Three posts carry the plate of a small motor above the floor of a robot arm, and must lead about 10 W of its heat into that floor. From the post's seat on the floor, the plate's underside lies at 20 mm and is held by an M4 screw from above; the floor is at least 6 mm thick with a through M4 thread, nothing may stick out below it, the seat is 10 mm across, and the arm's rim beside the posts rises to 14 mm. The belt pulls the motor sideways with 74 N, the posts must be tightened with a hand tool, and 1,800 are needed a year.

Heat decides the material. A brass post 8 mm across and 20 mm long is solid for 8 mm, which resists with 0.008 / (115 × 50 × 10⁻⁶) ≈ 1.4 K/W. Over the other 12 mm the threaded hole and the flats leave about 36 mm², which adds 0.012 / (115 × 36 × 10⁻⁶) ≈ 2.9 K/W. At 4.3 K/W a post, 10 W through three of them costs about 14 K, or slightly less with the steel screw in the hole. Steel would more than double that. Aluminium conducts better, but its small thread could gall in the aluminium floor.

Each post is turned from C360 bar, with a 6 mm M4 stud that doesn't stick out below the floor. A 3 mm neck, 1.5 mm long, lets the shoulder seat fully. The top has an M4 thread 12 mm deep.

Two flats, 7 mm across, lie between 13 and 19 mm. That is nearly all above the 14 mm rim, so a thin spanner can swing over it.

CAD program (CadQuery, mm):

```python
"""Roll post. Brass, to lead the motor's heat into the frame."""

import cadquery as cq

POST_Z = 204
PLATE_T = 6
POST_D = 8
POST_STUD = 6
ROLL_MOTOR_Z = 230

POST_H = ROLL_MOTOR_Z - PLATE_T - POST_Z
POST_RELIEF_D, POST_RELIEF_H, POST_FLATS, POST_FLAT_Z, POST_TAP_H = 3, 1.5, 7, (13, 19), 12

post = (
    cq.Workplane("XZ")
    .polyline([(0, -POST_STUD), (1.5, -POST_STUD), (2, 0.5 - POST_STUD), (2, -POST_RELIEF_H), (POST_RELIEF_D / 2, -POST_RELIEF_H),
               (POST_RELIEF_D / 2, 0), (POST_D / 2, 0), (POST_D / 2, POST_H), (0, POST_H)])
    .close()
    .revolve(360, (0, 0, 0), (0, 1, 0))
)

flats = (  # for a 7 mm spanner, which swings above the frame's lip
    cq.Workplane("XY", origin=(0, 0, POST_FLAT_Z[0]))
    .pushPoints([(-(POST_FLATS + 1) / 2, 0), ((POST_FLATS + 1) / 2, 0)])
    .rect(1, POST_D)
    .extrude(POST_FLAT_Z[1] - POST_FLAT_Z[0])
)
post = post.cut(flats)

post = post.faces(">Z").workplane(origin=(0, 0, POST_H)).hole(2 * 2, POST_TAP_H)

result = post
```
